A tilting camera hangs under the nose of a small drone, and this bracket is its bearing. Put the origin on the tilt axis at mid-width, x to the left, y to the rear, z up. The flat deck above lies at z = 8.5 mm, with 1.35 mm pilot holes at x = ±20.5, y = 9. The camera is 22.6 mm wide, sweeps an 8.2 mm radius behind the axis, and has a 9 mm bearing hole in each side. Its two halves close round whatever stands in them. With the camera level, a notch of 5.9 mm radius round the left hole takes in the quarter above and behind the axis, and 0.7 mm beyond it at each end. Inside, a 6 mm gear motor lies on the axis. It ends at x = 12.2 and has a 2 mm shaft, 2.7 mm long and flatted to 1.5 mm, which stalls at 12 mN m. The tilt must end at level and at 90 degrees down. Three thin leads come through the deck near x = -14.3 and must enter the camera on its axis. The camera's upper screw is driven from behind at z = 5.5. The yearly need is 200,000.

Because the camera closes round its bearings, both can be fixed trunnions on a single ABS moulding: two cheeks joined by a bridge that screws to the deck. The cheeks stand 23.2 mm apart, 0.3 mm clear of the camera on each side, and carry 8.8 mm trunnions in its 9 mm holes.

The left trunnion lets the motor's nose turn in a 6.4 mm bore and holds the flatted shaft in a matching socket, so the motor turns itself and the camera. A 1.4 mm lug on this trunnion reaches 5.6 mm from the axis and ends the travel; at stall it takes about 12 / 5 = 2.4 N. The right trunnion is hollow and meets a passage down its cheek, which brings the leads in on the axis.

The bridge is 2.2 mm thick at its ends but 1.5 mm in the middle, where the driver passes under it. Two slides in the mould hollow the cheeks from outside.

CAD program (FreeCAD, mm):

```python
"""Camera bracket. Origin on the tilt axis at mid-width, x to the left, y to the rear, z up.

TILT_Y to LEAD_WAY and BRIDGE_Y count from the aircraft's own origin, 78.5 mm behind the tilt axis and 13 mm below it.
"""

import math
import FreeCAD as App
import Part
from FreeCAD import Vector

DRAFT = 1
FINE_DRAFT = 0.6                            # the lug and the cheeks' pockets
LEAST_DRAFT = 0.52                          # the right trunnion's bore
SHUT_OFF = 3                                # the backs of the cheeks, under the bridge
BIG_CLEAR = 1.9
TILT_Y = -78.5
TILT_Z = 13
DECK_UNDER = 21.5
BRACKET_SCREW = (20.5, -69.5)
LEAD_WAY = (14.3, -73)                      # x and y of the camera leads' way up through the cheek
CAMERA_W = 22.6
TILT_MOTOR_X = (-6.6, 12.2)
TILT_SHAFT_D = 2
TILT_SHAFT_FLAT = 1.5
TILT_SHAFT_L = 2.7
TRUNNION_D, TRUNNION_END, TRUNNION_BORE, LUG_R, LUG_W = 8.8, 9.7, 6.4, 5.6, 1.4
CHEEK_R, CHEEK_X, CHEEK_POCKET = 7.6, (11.6, 17.2), 10.4
BRIDGE_Y, BRIDGE_T, BRIDGE_MIDDLE = (-69.6, -65.4), 2.2, 1.5


def slope(degrees):
    return math.tan(math.radians(degrees))


def both(x, *rest):
    """A place on the left and its twin on the right."""
    return [(x, *rest), (-x, *rest)]


def polygon(*points):
    return Part.Face(Part.makePolygon([*points, points[0]]))


def rectangle(x0, x1, y0, y1, z, radius=0):
    """The outline of a rectangle at height z, its corners rounded if there is a radius."""
    if not radius:
        return Part.makePolygon([Vector(x0, y0, z), Vector(x1, y0, z), Vector(x1, y1, z), Vector(x0, y1, z), Vector(x0, y0, z)])
    r = radius
    k = r * (1 - math.sqrt(0.5))
    corners = [
        (Vector(x1 - r, y0, z), Vector(x1 - k, y0 + k, z), Vector(x1, y0 + r, z)),
        (Vector(x1, y1 - r, z), Vector(x1 - k, y1 - k, z), Vector(x1 - r, y1, z)),
        (Vector(x0 + r, y1, z), Vector(x0 + k, y1 - k, z), Vector(x0, y1 - r, z)),
        (Vector(x0, y0 + r, z), Vector(x0 + k, y0 + k, z), Vector(x0 + r, y0, z)),
    ]
    edges = []
    for i, corner in enumerate(corners):
        edges.append(Part.LineSegment(corners[i - 1][2], corner[0]).toShape())
        edges.append(Part.Arc(*corner).toShape())
    return Part.Wire(edges)


def wall(x0, x1, y0, y1, z0, z1, draft=DRAFT, radius=0):
    """Extrudes a rectangle from z0 to z1, drawn in by the draft on the way."""
    by = abs(z1 - z0) * slope(draft)
    ends = [rectangle(x0, x1, y0, y1, z0, radius),
            rectangle(x0 + by, x1 - by, y0 + by, y1 - by, z1, radius - by if radius else 0)]
    return Part.makeLoft(ends, True, True)


def post(d, start, end, draft=DRAFT):
    """A round post, d across at its start and drawn in by the draft toward its end."""
    axis = end - start
    if not draft:
        return Part.makeCylinder(d / 2, axis.Length, start, axis)
    return Part.makeCone(d / 2, d / 2 - axis.Length * slope(draft), axis.Length, start, axis)


def tilt_post(d, x0, x1, draft=DRAFT):
    """A round post on the tilt axis."""
    return post(d, Vector(x0, 0, 0), Vector(x1, 0, 0), draft)


FAR = 150                                   # beyond every piece


def tilt_shaft(play, x0, x1):
    """The gear motor's flatted shaft."""
    flat = Part.makeBox(x1 - x0, 2 * TILT_SHAFT_D, TILT_SHAFT_D,
                        Vector(x0, -TILT_SHAFT_D, TILT_SHAFT_FLAT + play - TILT_SHAFT_D / 2))
    return tilt_post(TILT_SHAFT_D + 2 * play, x0, x1, 0).cut(flat)


def cheek_pocket(side, reach=CAMERA_W):
    """What is cored from that side. The motor goes in through the right cheek; its nose runs in the left one, where its shaft is keyed."""
    nose = TILT_MOTOR_X[1] + 0.3
    if side > 0:
        floor = TILT_MOTOR_X[1] + TILT_SHAFT_L
        core = tilt_shaft(0.02, nose, floor)
    else:
        floor = CHEEK_X[0] + 1.2
        core = tilt_post(TRUNNION_BORE, nose, 0, 0).fuse(tilt_post(TRUNNION_BORE, 0, -floor, -LEAST_DRAFT))
    return core.fuse(tilt_post(CHEEK_POCKET, side * floor, side * reach, -FINE_DRAFT))


BRACKET_TOP = DECK_UNDER - TILT_Z
BRIDGE_UNDER = BRACKET_TOP - BRIDGE_T
CHEEK_BACK = CHEEK_R + BRIDGE_UNDER * slope(SHUT_OFF)

ears = both(BRACKET_SCREW[0], BRACKET_SCREW[1] - TILT_Y)
front, rear = (y - TILT_Y for y in BRIDGE_Y)
lean = 10 * slope(DRAFT)

# cheek
x0, x1 = CHEEK_X[0] - 1, CHEEK_X[1] + 1
side_view = [(0, 0), (CHEEK_R, 0), (CHEEK_BACK, BRIDGE_UNDER), (CHEEK_BACK, BRACKET_TOP), (1, BRACKET_TOP), (-1, CHEEK_R - 0.2)]
front_view = [(CHEEK_X[0], 0), (CHEEK_X[0] + lean, -10), (CHEEK_X[1] - lean, -10), (CHEEK_X[1], 0), (CHEEK_X[1] - lean, 10),
              (CHEEK_X[0] + lean, 10)]
cheek = tilt_post(2 * CHEEK_R, x0, x1, 0)
cheek = cheek.fuse(polygon(*[Vector(x0, y, z) for y, z in side_view]).extrude(Vector(x1 - x0, 0, 0))).removeSplitter()
cheek = cheek.common(polygon(*[Vector(x, -FAR, z) for x, z in front_view]).extrude(Vector(0, 2 * FAR, 0)))
cheek = cheek.fuse(tilt_post(TRUNNION_D, CHEEK_X[0] + 0.5, TRUNNION_END + 0.3, 0))
cheek = cheek.fuse(tilt_post(TRUNNION_D, TRUNNION_END + 0.3, TRUNNION_END, 45)).removeSplitter()
cheek = cheek.cut(wall(LEAD_WAY[0] - 1.1, LEAD_WAY[0] + 1.1, -CHEEK_R - 2.1, -CHEEK_R + 2.1, CHEEK_R, 2.6, 3, 1))     # the dimple in its front
cheek = cheek.Solids[0]

# bracket
bracket = cheek.fuse(wall(TRUNNION_END + 0.3, CHEEK_X[0] + 0.5, -LUG_W / 2, LUG_W / 2, 1, LUG_R, FINE_DRAFT))
parts = [cheek.mirror(Vector(0, 0, 0), Vector(1, 0, 0)),
         wall(-BRACKET_SCREW[0], BRACKET_SCREW[0], front, rear, BRIDGE_UNDER, BRACKET_TOP)]
for x, _ in both(sum(CHEEK_X) / 2, 0):
    parts.append(wall(x - 2.4, x + 2.4, CHEEK_R - 0.8, front + 0.5, BRIDGE_UNDER, BRACKET_TOP))
ear = post(5.4, Vector(*ears[1], BRIDGE_UNDER), Vector(*ears[1], BRACKET_TOP))
parts += [ear, ear.mirror(Vector(0, 0, 0), Vector(1, 0, 0))]
bracket = bracket.fuse(parts).removeSplitter()
for x, y in ears:
    bracket = bracket.cut(post(BIG_CLEAR, Vector(x, y, 0), Vector(x, y, BRACKET_TOP), 0))
# the bridge is thinner where the driver passes to the camera's screws; the leads come down the right cheek
bracket = bracket.cut(Part.makeBox(2 * CHEEK_X[0], rear - front + 2, BRIDGE_T - BRIDGE_MIDDLE, Vector(-CHEEK_X[0], front - 1, BRIDGE_UNDER)))
lead_y = LEAD_WAY[1] - TILT_Y - 1.3
bracket = bracket.cut(wall(-LEAD_WAY[0] - 1.6, -LEAD_WAY[0] + 1.6, lead_y - 2.4, lead_y + 2.4, BRACKET_TOP, 1, DRAFT, 0.8))
bracket = bracket.cut(cheek_pocket(1)).cut(cheek_pocket(-1))

result = bracket.removeSplitter()
Part.show(result)
```
